Each end axle of a six-legged toy is carried by two arms that reach out from the middle of the leg frame. One piece should serve all four corners and be useful in other builds.
- Datum: end axle's centre. The journal is 2.8 mm in diameter and turns slowly without oil.
- Frame plate: 5 mm thick, with a recess 2.5 mm deep in its outer face. The recess takes an arm end up to 18.7 mm from the axle, between heights −3.5 and 8.5. The plate's edge is 11.2 mm from the axle.
- Fixings: two 3 mm snap pins, 15 mm from the axle, at heights 0 and 5. Their barbs catch 4.2 mm from the plate's inner face.
- Outer faces flush; a spacer turns 0.2 mm outside.
- Building holes: 3 mm, on a 5 mm grid.
- Load: up to 7 N, vertical, at the axle.
- 800,000 a year.

Serving four corners with one tool calls for symmetry. The rail looks the same after half a turn about its upright axis: a half-thick tab at each end, on opposite faces. Either end fits a frame plate, and the free one is there for other builds.

It is 37.2 x 11.8 x 5 mm. The thick middle is 22 mm long and stops 0.2 mm short of the plate's edge. Two holes in the middle are 5 mm apart, so whichever way up the rail lies, one of them meets the axle.

The weakest section is through the tab's two holes. There 7 N × 15 mm = 105 N mm acts on about 36 mm³, or 3 MPa, which ABS carries easily. A recess 0.7 mm deep in the tab's outer face gives the pins' barbs their ledge.

Each face has three pockets, 3.4 mm deep, that thin the 5 mm section against sink marks. The tool parts in the middle plane, so no slide is needed.

The model, in build123d:

```python
"""Rail. The same from both faces: half a turn about y gives the same piece.

The origin is the rail's centre, 2.5 mm above the axle; x runs along the rail, y is upright and z goes through its thickness.
"""

from math import radians, tan
from build123d import *

GRID, BEAM_T = 5, 5
HOLE_D, HOLE_GRIP, CBORE_D, CBORE_DEPTH = 3, 3, 4, 1.2
DRAFT = 1
LEAD_IN = 0.3
RIB = 1.2
COARSE_M = 1
AXLE_TEETH, IDLER_TEETH = 10, 20
IDLER_Y = COARSE_M * (AXLE_TEETH + IDLER_TEETH) / 2
RAIL_L, RAIL_H, RAIL_THICK_L, RAIL_POCKET, RAIL_POCKET_DEPTH = 37.2, 11.8, 22, (3.3, 9.8), 3.4
TAB_CBORE = 0.7


def slope(length, angle=DRAFT):
    return length * tan(radians(angle))


def outline(points, radius=0):
    with BuildSketch() as sketch:
        area = sum(a[0] * b[1] - a[1] * b[0] for a, b in zip(points, points[1:] + points[:1]))
        Polygon(*(points if area > 0 else points[::-1]), align=None)
        if radius:
            fillet(sketch.vertices(), radius)
    return sketch.sketch


def oblong(x0, x1, y0, y1, radius=0):
    return outline([(x0, y0), (x1, y0), (x1, y1), (x0, y1)], radius)


def prism(sketch, z0, z1, draft=0):
    """The sketch, drawn at z0 and carried up or down to z1, narrowing by the draft."""
    with BuildPart() as part:
        extrude(Pos(0, 0, z0) * (sketch if z1 > z0 else mirror(sketch, Plane.XY, mode=Mode.PRIVATE)), abs(z1 - z0), dir=(0, 0, 1 if z1 > z0 else -1), taper=draft)
    return part.part


def turned(profile):
    """A profile of (radius, z) revolved about z."""
    with BuildPart() as part:
        revolve(Plane.XZ * outline(profile), Axis.Z)
    return part.part


def pin_hole(z0, z1, low=CBORE_DEPTH, high=CBORE_DEPTH):
    """The kit's hole, with a counterbore of the given depth at each end. Past its gripping length it opens out with draft."""
    r, wide = HOLE_D / 2, CBORE_D / 2
    spare = max(z1 - z0 - low - high - HOLE_GRIP, 0) if bool(low) != bool(high) else 0

    def mouth(z, way, depth):
        if depth:
            return [(wide, z), (wide - slope(depth, 2), z + way * depth), (r + LEAD_IN / 2, z + way * depth), (r, z + way * (depth + LEAD_IN / 2))]
        return [(r + slope(spare), z), (r, z + way * spare)] if spare else [(r, z)]

    return turned([(0, z0), *mouth(z0, 1, low), *mouth(z1, -1, high)[::-1], (0, z1)])


top, cell = BEAM_T / 2, (RAIL_H - 2 * RIB - 2) / 3
with BuildPart() as rail:
    with BuildPart(mode=Mode.PRIVATE) as half:
        add(prism(oblong(-RAIL_THICK_L / 2, RAIL_L / 2, -RAIL_H / 2, RAIL_H / 2, 1), 0, top, DRAFT))
        chamfer(half.faces().sort_by(Axis.Z)[-1].edges(), 0.4)
    turns = [Rot(0, 0, 0), Rot(0, 180, 0)]
    for turn in turns:
        add(turn * half.part)
    for turn in turns:
        for k in (-1, 0, 1):
            add(turn * prism(oblong(-RAIL_POCKET[1], -RAIL_POCKET[0], k * (cell + 1) - cell / 2, k * (cell + 1) + cell / 2), top, top - RAIL_POCKET_DEPTH, DRAFT), mode=Mode.SUBTRACT)
        add(turn * prism(oblong(-RAIL_POCKET[1], -RAIL_POCKET[0], -RAIL_H / 2 + RIB, RAIL_H / 2 - RIB), top, top - 0.6), mode=Mode.SUBTRACT)
        for z in (GRID / 2, -GRID / 2):
            add(turn * Pos(IDLER_Y, z) * pin_hole(0, top, low=0.5, high=TAB_CBORE), mode=Mode.SUBTRACT)
    with Locations((0, GRID / 2), (0, -GRID / 2)):
        add(pin_hole(-top, top), mode=Mode.SUBTRACT)

result = rail.part
```
